The front end of each feed screw on the saw needs a plain bearing. The screw's journal is 19.92 mm in diameter and turns at 5 to 50 rpm. Thrust is taken at the other end, so all you carry here is about half of the screw's 6 kg.

The bearing sits in a steel block 25 mm thick with a reamed 25 mm hole. A plate with a 22 mm hole is bolted flat on the block's front face; on the rear side the screw's shoulder stands 2 mm off the block. The housing is not sealed, so seawater and fine grit get in and grease is rare. Eight a year.

The load is trivial, about 30 N, so corrosion and poor lubrication decide the material. Phosphor bronze runs on a steel journal in seawater with little grease, and doesn't swell as many plastics do.

It is a plain sleeve, turned with seat and bore in one chucking so that they run true to each other. The outside is 25.05 mm, a light press in the 25 mm hole. Pressing closes the bore, so I make it 20.05 mm and expect 20.00 mm once it is in. That leaves 0.08 mm on the journal, enough for some grit and a little misalignment.

The length is 25 mm, flush with the block. The front plate's 22 mm hole overlaps the sleeve and the screw's shoulder stands behind, so it can't walk out and needs no flange. Chamfers of 1 mm outside and 0.5 mm inside lead it in.

CAD program (CadQuery, mm):

```python
"""Screw bush. Shut in between the front plate and the screw's shoulder; its bore closes to size as it is pressed in."""

import cadquery as cq

LIGHT_PRESS = 0.05
JOURNAL_D = 20
BLOCK_T = 25
BLOCK_BUSH_D = 25

d = BLOCK_BUSH_D + LIGHT_PRESS
bore = JOURNAL_D + LIGHT_PRESS
length = BLOCK_T

result = (
    cq.Workplane("XY")
    .circle(d / 2)
    .circle(bore / 2)
    .extrude(length)
    .edges(cq.selectors.RadiusNthSelector(-1))
    .chamfer(1)
    .edges(cq.selectors.RadiusNthSelector(0))
    .chamfer(0.5)
)
```
